- Fixed body of a guided air cylinder, bolted to a machine. Datum: centre of the front face, x rearward, z up.
- An air cylinder enters from the rear. It is 39.7 mm across, with its shoulder at x = 19.05. Its 19.05 mm nose reaches 17 mm forward and takes a nut 28.6 mm across flats and 10.7 mm high, tightened by socket.
- The cylinder's top flat is 18.5 mm above the axis, 14.4 mm wide and 22 mm long from the shoulder. It must set the cylinder's angle. An upward air fitting sits at x = 34.9; its line leaves rearward.
- Four guide sleeves, 22.28 mm outside and 25.4 mm long, press in 0.05 mm tight at y = ±50.8. Their outer ends lie at x = 0 and 101.6.
- Four 5/16 in socket screws from above: y = ±30.16, x = 29.5 and 73.95, heads sunk.
- Loads: 1,965 N along x; 300 N sideways, 57 mm ahead of the front face.
- Room: 155 mm wide, 70 mm high. Dust and splashes. 1,000 a year.

The guide bores must be parallel to each other and to the cylinder, so I mill the block from 6061-T6 bar and cut the guide bores, cylinder pocket and nose hole in one set-up. Each pair of sleeves shares one 22.23 mm through bore. Clear anodising resists splashes.

The cylinder pocket is 50 mm across, which leaves 1 mm to the mounting holes. At 63.5 mm high, the block keeps 6.75 mm below the pocket.

A 4.76 mm web takes the thrust. Shear round the nut is 1,965 / (π × 28.6 × 4.76) = 4.6 MPa. A web above 6.3 mm would push the nut past the nose's end. The 54 mm front recess admits the socket.

A D-shaped seat, 6.35 mm deep with its flat at 18.6 mm, sets the cylinder's angle with 0.1 mm of play. Its 10.5 mm corners suit a 20 mm cutter, which must reach 82.6 mm from the rear. The 28.6 mm top slot is 11.5 mm deep, opens into the pocket and stays 1.65 mm above the seat's flat.

The model, in OpenSCAD:

```openscad
// Block. Origin: the middle of the front face; the bores run along X.

$fn = 96;

IN = 25.4;
EDGE = 0.4;  // broken edges
MOUTH = 0.2;  // counterbore mouths and narrow shoulders
LEAD = 0.5;  // lead-in of bores and spigots
SHAFT_SPACING = 4 * IN;
BLOCK_L = 4 * IN;
BLOCK_W = 5.5 * IN;
BLOCK_H = 2.5 * IN;
RECESS_D = 2.125 * IN;  // room for the lock nut and its socket
RECESS_DEPTH = 9 / 16 * IN;
WEB = 3 / 16 * IN;
POCKET_D = 50;  // leaves a wall of 1 to the mounting holes
CAP_X = RECESS_DEPTH + WEB;  // the front cap's shoulder
KEY_D = 44;
KEY_DEPTH = 0.25 * IN;
KEY_CORNER = 10.5;
KEY_PLAY = 0.1;
POCKET_FLOOR = CAP_X + KEY_DEPTH;
PILOT_HOLE = 0.752 * IN;  // oversize reamer: it passes the 3/4-16 nose and centres its pilot
SLOT_W = 1.125 * IN;
SLOT_CENTRE = 1.375 * IN;
SLOT_DEPTH = 11.5;  // opens the pocket and stays above the seat's flat
MOUNT_ALONG = 1.75 * IN;
MOUNT_ACROSS = 2.375 * IN;
MOUNT_FIRST = 29.5;
MOUNT_CBORE = 0.5 * IN;  // for 5/16 socket screws, ASME B18.3
MOUNT_D = 21 / 64 * IN;
MOUNT_CBORE_DEPTH = 0.375 * IN;
SLEEVE_SEAT = 7 / 8 * IN;
PORT_FLAT = 18.5;
KEY_FLAT = PORT_FLAT + KEY_PLAY;
SHAFT_YS = [-SHAFT_SPACING / 2, SHAFT_SPACING / 2];
MOUNT_HOLES = [for (i = [0, 1], s = [-1, 1]) [MOUNT_FIRST + i * MOUNT_ALONG, s * MOUNT_ACROSS / 2]];
eps = 0.01;

// A flat-bottomed hole with a 45 degree lead-in, down from the origin.
module chamfered_hole(diameter, depth, lead) {
    r = diameter / 2;
    rotate_extrude()
        polygon([[0, -depth], [r, -depth], [r, -lead], [r + lead + eps, eps], [0, eps]]);
}

// A through bore with a 45 degree lead-in at both ends, up from the origin.
module through_bore(diameter, length, lead) {
    r = diameter / 2;
    rotate_extrude()
        polygon([
            [0, -eps], [r + lead + eps, -eps], [r, lead],
            [r, length - lead], [r + lead + eps, length + eps], [0, length + eps]
        ]);
}

// Turns Z to X, with the profile's y up.
module along_x(x, y = 0) {
    translate([x, y, 0]) rotate([90, 0, 90]) children();
}

// The D-shaped outline that clocks the cylinder, flat up.
module key_outline() {
    offset(r = KEY_CORNER) offset(delta = -KEY_CORNER)
        difference() {
            circle(d = KEY_D);
            translate([-KEY_D / 2, KEY_FLAT]) square(KEY_D);
        }
}

module keyed_seat() {
    linear_extrude(KEY_DEPTH + eps) key_outline();
    hull() {
        translate([0, 0, KEY_DEPTH - LEAD]) linear_extrude(eps) key_outline();
        translate([0, 0, KEY_DEPTH]) linear_extrude(eps) offset(delta = LEAD) key_outline();
    }
}

module chamfered_block() {
    translate([BLOCK_L / 2, 0, 0])
        hull() {
            cube([BLOCK_L, BLOCK_W - 2 * EDGE, BLOCK_H - 2 * EDGE], center = true);
            cube([BLOCK_L - 2 * EDGE, BLOCK_W, BLOCK_H - 2 * EDGE], center = true);
            cube([BLOCK_L - 2 * EDGE, BLOCK_W - 2 * EDGE, BLOCK_H], center = true);
        }
}

module slot() {
    ends = [SLOT_CENTRE, 2 * BLOCK_L - SLOT_CENTRE];
    hull()
        for (x = ends)
            translate([x, 0, -SLOT_DEPTH]) cylinder(d = SLOT_W, h = SLOT_DEPTH + eps);
    // Broken edge of the mouth
    hull()
        for (x = ends)
            translate([x, 0, -EDGE])
                cylinder(r1 = SLOT_W / 2, r2 = SLOT_W / 2 + EDGE + eps, h = EDGE + eps);
}

difference() {
    chamfered_block();

    // Slot to the front port, open to the rear
    translate([0, 0, BLOCK_H / 2]) slot();

    // Cylinder pocket, keyed seat, web and nut recess
    along_x(BLOCK_L) chamfered_hole(POCKET_D, BLOCK_L - POCKET_FLOOR, LEAD);
    along_x(CAP_X) keyed_seat();
    along_x(CAP_X) chamfered_hole(PILOT_HOLE, WEB + eps, LEAD);
    rotate([0, -90, 0]) chamfered_hole(RECESS_D, RECESS_DEPTH, LEAD);

    // Each pair of sleeves shares one reamed bore; the pressing mandrel stops on the block's face
    for (y = SHAFT_YS)
        along_x(0, y) through_bore(SLEEVE_SEAT, BLOCK_L, LEAD);

    // Mounting holes
    for (p = MOUNT_HOLES) {
        translate([p[0], p[1], BLOCK_H / 2])
            chamfered_hole(MOUNT_CBORE, MOUNT_CBORE_DEPTH, MOUTH);
        translate([p[0], p[1], -BLOCK_H / 2]) rotate([180, 0, 0])
            chamfered_hole(MOUNT_D, BLOCK_H, EDGE);
    }
}
```
